The lid of a frame loader is held up by one gas strut of 140 N. The strut's fixed end is pinned to the loader's side wall, which is steel sheet only 1.5 mm thick. A part is needed between the wall and the pin's nut, so that the sheet does not buckle. The pin's axis is the datum.

- The nut is a round weld nut M6, 16 mm in diameter and 8 mm high.
- The pin's thread is 11 mm long, and its shoulder must seat on the nut.
- The strut's eye is 10 mm wide and bears on the nut. Its middle must run 17 mm from the wall's inner face, as it does at the lid.
- The wall's sloping edge passes 59 mm from the axis.
- Quantity: 300 a year.

The strut pushes 17 mm away from the wall, so it also tries to tilt the nut: 140 x 17 = 2,380 N mm. Over the nut's own 16 mm that is a pair of forces of about 150 N on thin sheet. Over a disc of 100 mm it is 24 N. The disc still ends 9 mm inside the wall's sloping edge.

The thickness follows from the strut's place: 17 mm less half the eye, 5 mm, and less the nut, 8 mm, leaves 4 mm.

The pin's thread comes 3 mm out of the nut. A hole of 6.6 mm in the middle takes its tip. Without the hole the tip would meet the disc before the shoulder seats.

S235 welds readily to wall and nut. The disc is laser cut from 4 mm sheet, needs no bending, and is powder coated with the loader's cover after welding.

CAD program (CadQuery, mm):

```python
"""Strut pad."""

import cadquery as cq

STRUT_PAD = (6.6, 100, 4)


def make_ring(inner, outer, length):
    return cq.Workplane("XY").circle(outer / 2).circle(inner / 2).extrude(length)


result = make_ring(*STRUT_PAD)
```
